- Right half of a survey drone's body shell; it closes round a finished frame. 300 a year.
- Datum: middle plane (x, toward the aircraft's left, so this half lies at negative x), wing leading edge (y, aft), ground (z); mm.
- Left half: meets it at x 0, y −305 to 540.
- Frame: 118 wide, y −216 to 372, z 139 to 238, rising to 283 round the spars, where doublers make it 124 wide. Two leg plates, 76 x 40, hang under it on ribs, down to z 119 at y −69 and 352. A beam, 3 thick at z 160, runs forward to the front end plate, and the deck, at z 228 to 231, tapers on aft to y 454. A tube, 25 in diameter, runs aft from y 355 and out through the rear end plate, its axis at z 203 to 207.
- End plates: about 69 x 65 at y −305, 122 x 102 at y 540.
- Wing-root rib: chord 286, at x −127, nose up 1°. A connector and a latch sit behind it; the latch's button is pressed from above at y 151.
- Spars: 20 and 16 diameter, at y 68, z 264 and y 177, z 262.
- Hatch: 108 wide, y −190 to 322, lifted by a finger at its front. A tongue at its rear, 30 wide, hooks under the skin as far as y 334, at z 262 to 265.
- Leg strips: 18 wide, under z 119, at y −69 and 352.
- Lens: 52 diameter, facing down at y 64.
- Load: 300 Pa of air pressure, and handling. Electronics inside need cooling air.

The frame carries the heavy loads, so this half needs shape and low mass. I mould it in foam with a wall of about 6 mm. The tool parts on the middle plane, and one core draws out sideways, since every room opens toward the middle. For this the foam round the finger scoop and over the hatch's tongue runs right out to the skin: above z 233 from y −230 to −190, and above z 265 from y 322 to 340. If these blocks ended 17 and 20 mm from the middle plane, which is enough for scoop and tongue, the hollow would leave pockets about 17 and 3 mm high behind them and lock the core in. Filling the pockets adds under 1% to the foam.

Four foam ribs, 10 mm thick, reach in to the frame's side and give it something to be glued to. At the wing root the hollow stops about 97 mm out. That leaves some 30 mm of solid foam behind the rib, cut by the spar holes and the pockets for connector and latch.

The outer cavity forms a slot for the latch's button. The core forms half of a 24 mm wide finger scoop ahead of the hatch, since the scoop is open at the middle plane and closed outboard. Air enters by a 12 mm high slot in the nose and leaves through the belly behind the frame. The lens looks through a 60 mm bore, 4 mm clear all round. Shallow channels let the leg strips reach their seats.

CAD program (build123d, mm):

```python
"""Right fuselage."""

import math
from bisect import bisect
from collections import namedtuple
from functools import cache
from build123d import *

BODY = [
    (-312, 30, 182, 11, 9, 212, 209, 28, 23, 153),
    (-295, 41, 187, 9, 8, 220, 213, 38, 31, 147),
    (-274, 52, 196, 6, 7, 229, 219, 48, 39, 140),
    (-230, 69, 212, 5, 6, 246, 234, 64, 52, 129),
    (-172, 81, 229, 5, 6, 263, 252, 76, 62, 120),
    (-98, 92, 242, 5, 6, 277, 267, 86, 68, 114),
    (-60, 99, 247, 5, 6, 282, 272, 90, 70, 112),
    (-27, 109, 253, 5, 6, 285, 276, 93, 71, 112),
    (-8, 121, 257, 6, 7, 287, 279, 95, 72, 112),
    (10, 137, 259, 8, 9, 288, 281, 96, 72, 112),
    (25, 146, 261, 9, 12, 289, 283, 97, 73, 112),
    (50, 151, 262, 14, 14, 289, 285, 97, 74, 112),
    (90, 152, 265, 15, 16, 289, 286, 98, 75, 112),
    (150, 152, 263, 14, 13, 287, 282, 98, 75, 112),
    (200, 150, 260, 11, 9, 284, 275, 97, 75, 112),
    (240, 146, 257, 7, 5, 281, 269, 96, 74, 112),
    (270, 136, 255, 3, 4, 279, 265, 95, 73, 112),
    (295, 120, 252, 3, 4, 277, 263, 93, 72, 112),
    (320, 104, 249, 5, 6, 275, 263, 89, 71, 112),
    (360, 91, 244, 7, 9, 272, 262, 83, 68, 112),
    (400, 83, 239, 11, 13, 269, 261, 77, 61, 116),
    (460, 73, 232, 14, 15, 265, 259, 68, 51, 134),
    (540, 61, 225, 16, 16, 259, 254, 57, 42, 157),
    (650, 46, 220, 15, 14, 253, 249, 43, 33, 175),
    (760, 33, 217, 13, 11, 247, 244, 31, 25, 186),
    (880, 25, 217, 11, 9, 242, 239, 23, 19, 193),
    (960, 19, 219, 8, 6, 237, 235, 17, 14, 202),
    (990, 12, 220, 5, 4, 232, 231, 11, 9, 209),
    (1000, 6, 220, 2, 2, 226, 225, 5, 4, 214),
]
NOSE_Y = -305
TAIL_SEAM_Y = 540
BODY_WALL = 6
BODY_RIBS_Y, BODY_RIB = (-80, 20, 195, 340), 10  # foam ribs that the frame is glued to
HATCH_Y = (-190, 322)
HATCH_HALF = 54
HATCH_R = 28
NOTCH_Y, NOTCH_SIZE = -4, (7, 30, 9)  # notches beside the hatch
SCOOP = (24, 32)
SCOOP_Z = 238
TONGUE, TONGUE_OUT, TONGUE_Z = (30, 34), 12, 262  # hooks the hatch's rear end under the body's skin
INLET_Y, INLET_H = (-310, -278), 12  # slots in the nose, for air and the motor leads
OUTLET_Y, OUTLET_HALF = (420, 460), 16  # air outlet in the belly
Panel = namedtuple("Panel", "span nose chord thick camber hinge flap hinges horn horn_seat servo_z")
WING = Panel(span=(130, 1100), nose=(0, 0), chord=(286, 244), thick=0.12, camber=0.03,
             hinge=0.78, flap=(480, 980), hinges=(510, 735, 950), horn=690, horn_seat=12, servo_z=0)  # aileron
WING_Z = 258
INCIDENCE = 1
ROOT_X, RIB = WING.span[0], 3
GLUE = 0.1
SPAR_Z = 7  # the spars' axes, above the chord
Spar = namedtuple("Spar", "y d bore reach sleeve sleeve_end")
MAIN_SPAR, REAR_SPAR = Spar(68, 20, 18, 420, 22, 860), Spar(177, 16, 13, 400, 18, 500)
SPARS = (MAIN_SPAR, REAR_SPAR)
PLUG_AT = (109, 8.5)
PLUG_FLANGE = (53, 12.5, 1)
LATCH_AT = (151, 10)
LATCH_HOUSING = (28, 7.2)
LATCH_Z = (-12.4, 8.6)
SLIDER_T = 3
BUTTON = (7, 16.5)
THRUST_Z = 182
CROSS_R = 24.5
FIREWALL_FLANGE = (9, 1)
LEG_Y = (-69, 352)
LEG_W = 18
LEG_SEAT_Z = 119
LEG_KNEE_X = 53
LEG_PLATE = (76, 40, 9)
PLY = 3
BOX_HALF, FLOOR_Z, DECK_Z = 56, 139, 228
SPAR_WEB = [(216, 238), (193, 277), (100, 283), (50, 283), (28, 238)]  # the side plate's top round both spars
SIDE_OUTLINE = [(-85, 139), (372, 139), (372, 238), *SPAR_WEB, (-172, 238), (-216, 220), (-216, 190)]
DOUBLER_FOOT = 220
BEAM_Z, BEAM_HALF, BEAM_KNEE_Y = 160, (13, 46, 55), -246
BATTERY = (77, 193, 66)
BATTERY_Y = -105
BATTERY_PAD = (76, 60, 5)
CAMERA_Y = 64
LENS = (52, 24)
DECK_TOP = DECK_Z + PLY
BOX_OUT = BOX_HALF + PLY
BODY_HALF = ROOT_X - RIB
BATTERY_FRONT = BATTERY_Y - BATTERY[1] / 2
NOSE_BULKHEAD_Y = BATTERY_FRONT - BATTERY_PAD[2] - PLY
ON_WING = Pos(0, 0, WING_Z) * Rot(-INCIDENCE, 0, 0)


def slab(x0, x1, y0, y1, z0, z1):
    return Solid.make_box(x1 - x0, y1 - y0, z1 - z0, Plane((x0, y0, z0)))


def rod(a, b, d):
    a, b = Vector(a), Vector(b)
    return Solid.make_cylinder(d / 2, (b - a).length, Plane(a, z_dir=b - a))


def spread(a, b, count):
    return [a + (b - a) * k / (count - 1) for k in range(count)]


def polar(r, angle):
    return r * math.cos(math.radians(angle)), r * math.sin(math.radians(angle))


def outline(points, radius=0):
    """A flat face on XY through the points, with round corners."""
    turn = sum(a[0] * b[1] - a[1] * b[0] for a, b in zip(points, [*points[1:], points[0]]))
    face = Face(Wire.make_polygon([Vector(*p) for p in (points if turn > 0 else points[::-1])]))
    return face.fillet_2d(radius, face.vertices()) if radius else face


def window(u0, u1, v0, v1, radius=0):
    return outline([(u0, v0), (u1, v0), (u1, v1), (u0, v1)], radius)


def symmetric(half):
    return [*half, *((-u, v) for u, v in half[::-1])]


def prism(face, plane, start, end):
    return Solid.extrude(plane.offset(start) * face, plane.z_dir * (end - start))


def row_at(rows, at):
    """The row at a place between the given ones, on curves that never overshoot them."""
    keys = [r[0] for r in rows]
    k = min(max(bisect(keys, at) - 1, 0), len(rows) - 2)
    h = keys[k + 1] - keys[k]
    t = (at - keys[k]) / h

    def slope(i, c):
        p, q = ((rows[j + 1][c] - rows[j][c]) / (keys[j + 1] - keys[j]) for j in (max(i - 1, 0), min(i, len(rows) - 2)))
        return 2 * p * q / (p + q) if p * q > 0 else 0

    return [(1 + 2 * t) * (1 - t) ** 2 * rows[k][c] + t * (1 - t) ** 2 * h * slope(k, c)
            + t * t * (3 - 2 * t) * rows[k + 1][c] + t * t * (t - 1) * h * slope(k + 1, c) for c in range(1, len(rows[0]))]


def arch(y, half):
    """A curve across the body, from one half of its control polygon."""
    poles = [(x, y, z) for x, z in half] + [(-x, y, z) for x, z in half[-2::-1]]
    spans = len(poles) - 3
    return Edge.make_bspline(poles, [0, 0, 0, *range(spans + 1), spans, spans, spans], 3)


def body_section(y, wall=0):
    """A shallow dome above the crease, flanks that lean in below it. With wall: the room inside, which leaves the wing roots solid."""
    w, zc, up, down, top, shoulder, flank, belly, keel = row_at(BODY, y)
    if wall:
        w = flank + 7 * math.tanh((w - flank) / 7) - 1.3 * wall
        zc, top, shoulder, keel = zc - 0.25 * wall, top - 1.05 * wall, shoulder - 1.1 * wall, keel + 1.05 * wall
        flank, belly, up = min(flank - 1.1 * wall, w - 1), belly - wall, 0.8 * up
    over, lip = w - flank, zc - down
    deep = lip - keel
    upper = [(w, zc), (w, zc + 0.6 * up), (0.94 * w, zc + up), (0.8 * w, (zc + up + shoulder) / 2), (0.6 * w, shoulder), (0.3 * w, top), (0, top)]
    lower = [(w, zc), (w, zc - down / 2), (w - 0.2 * over, lip), (w - 0.7 * over, lip - 0.02 * deep), (flank, lip - 0.1 * deep),
             (0.6 * flank + 0.4 * belly, lip - 0.45 * deep), (0.1 * flank + 0.9 * belly, keel + 0.2 * deep), (0.85 * belly, keel), (0.4 * belly, keel), (0, keel)]
    return Wire([arch(y, upper), arch(y, lower)])


@cache
def body_loft(y0, y1, wall=0, step=16):
    return Solid.make_loft([body_section(y, wall) for y in spread(y0, y1, round((y1 - y0) / step) + 1)])


def fuselage_skin():
    return body_loft(NOSE_Y, TAIL_SEAM_Y)


def fuselage_hollow():
    return body_loft(NOSE_Y - 3, TAIL_SEAM_Y + 3, BODY_WALL, 34)


def beam_outline():
    return outline(symmetric(list(zip(BEAM_HALF, (NOSE_Y, BEAM_KNEE_Y, NOSE_BULKHEAD_Y)))))


def doubler_outline():
    return [(SPAR_WEB[0][0], DOUBLER_FOOT), *SPAR_WEB, (SPAR_WEB[-1][0], DOUBLER_FOOT)]


def grown(points, by):
    return Face(outline(points).outer_wire().offset_2d(by, kind=Kind.INTERSECTION))


def hatch_outline(gap=0):
    return window(gap - HATCH_HALF, HATCH_HALF - gap, HATCH_Y[0] + gap, HATCH_Y[1] - gap, HATCH_R - gap)


@cache
def fuselage_outside():
    """The left half before it is hollowed, with the slot for the wing latch's button and the finger scoop ahead of the hatch."""
    (y, z), front = LATCH_AT, HATCH_Y[0]
    scoop = [(front + 3, SCOOP_Z), (front - SCOOP[1] / 2, SCOOP_Z), (front - 1.5 * SCOOP[1], SCOOP_Z + 24), (front + 3, SCOOP_Z + 36)]
    with BuildPart() as half:
        add(fuselage_skin())
        add(slab(0, BODY_HALF, NOSE_Y - 5, TAIL_SEAM_Y + 5, 0, 400), mode=Mode.INTERSECT)
        add(ON_WING * slab(BODY_HALF - SLIDER_T - 1.5, ROOT_X, y - BUTTON[0] / 2 - 1, y + BUTTON[0] / 2 + 1, z, z + 30), mode=Mode.SUBTRACT)
        add(prism(outline(scoop), Plane.YZ, -5, SCOOP[0] / 2), mode=Mode.SUBTRACT)
    return half.part


@cache
def fuselage_rooms():
    """The rooms inside the left half; all are open toward the middle, so that one core can draw out."""
    (lx, ly, lt), (nx, ny, nz) = LEG_PLATE, NOTCH_SIZE
    notch_z = row_at(BODY, NOTCH_Y)[5] - nz / 2
    with BuildPart() as hollow:
        add(fuselage_hollow())
        for y in BODY_RIBS_Y:
            add(slab(BOX_OUT, ROOT_X, y - BODY_RIB / 2, y + BODY_RIB / 2, 100, 300), mode=Mode.SUBTRACT)
        for y in LEG_Y:
            add(slab(lx / 4, ROOT_X, y - ly / 2 + 3, y + ly / 2 - 3, 100, LEG_SEAT_Z + lt), mode=Mode.SUBTRACT)
        add(slab(HATCH_HALF - 4, ROOT_X, NOTCH_Y - ny / 2 - 5, NOTCH_Y + ny / 2 + 5, notch_z - 5, 300), mode=Mode.SUBTRACT)
        # The foam round the scoop and over the tongue runs out to the skin: a pocket behind it would lock the core in
        add(slab(-SCOOP[0], ROOT_X, HATCH_Y[0] - SCOOP[1] - 8, HATCH_Y[0] + 3, SCOOP_Z - 5, 300), mode=Mode.SUBTRACT)
        add(slab(-TONGUE[0], ROOT_X, HATCH_Y[1] - 3, HATCH_Y[1] + TONGUE_OUT + 6, TONGUE_Z + PLY + GLUE, 300), mode=Mode.SUBTRACT)
    (py, pz), (hy, hz), housing = PLUG_AT, LATCH_AT, LATCH_HOUSING[0] / 2 + 0.3
    flange_y = (NOSE_Y - 1, NOSE_Y + FIREWALL_FLANGE[1] + 0.5)
    flange_reach = polar(CROSS_R, 45)[0] + FIREWALL_FLANGE[0] / 2 + 0.3
    return [
        hollow.part,
        prism(hatch_outline(), Plane.XY, DECK_TOP, 300),
        prism(window(NOTCH_Y - ny / 2, NOTCH_Y + ny / 2, notch_z, 300, 3), Plane.YZ, 0, HATCH_HALF + nx),
        prism(grown(SIDE_OUTLINE, 0.5), Plane.YZ, -5, BOX_OUT),
        prism(grown(doubler_outline(), 0.3), Plane.YZ, -5, BOX_OUT + PLY + GLUE),
        slab(-5, flange_reach, *flange_y, THRUST_Z - flange_reach, THRUST_Z + flange_reach),
        prism(beam_outline(), Plane.XY, BEAM_Z, BEAM_Z + PLY + GLUE),
        *(slab(-5, lx / 2 + 0.3, y - ly / 2 - 0.3, y + ly / 2 + 0.3, LEG_SEAT_Z, FLOOR_Z) for y in LEG_Y),
        *(slab(-5, LEG_KNEE_X + 25, y - LEG_W / 2 - 0.5, y + LEG_W / 2 + 0.5, 100, LEG_SEAT_Z + 0.2) for y in LEG_Y),
        *(ON_WING * rod((-5, s.y, SPAR_Z), (ROOT_X, s.y, SPAR_Z), s.d + GLUE) for s in SPARS),
        ON_WING * prism(window(py - PLUG_FLANGE[0] / 2 - 0.5, hy - housing + 3, pz - 9, pz + 7, 3), Plane.YZ, -5, ROOT_X),
        ON_WING * prism(window(hy - housing, hy + housing, hz + LATCH_Z[0] - 0.3, hz + LATCH_Z[1] + 0.3, 2), Plane.YZ, -5, ROOT_X),
        prism(window(*INLET_Y, THRUST_Z - INLET_H / 2, THRUST_Z + INLET_H / 2, 4), Plane.YZ, -5, 70),
        prism(window(-OUTLET_HALF, OUTLET_HALF, *OUTLET_Y, 10), Plane.XY, 100, 160),
        rod((0, CAMERA_Y, 100), (0, CAMERA_Y, FLOOR_Z), LENS[0] + 8),
    ]


@cache
def fuselage_half():
    with BuildPart() as half:
        add(fuselage_outside())
        for room in fuselage_rooms():
            add(room, mode=Mode.SUBTRACT)
    return half.part


result = mirror(fuselage_half(), Plane.YZ)
```
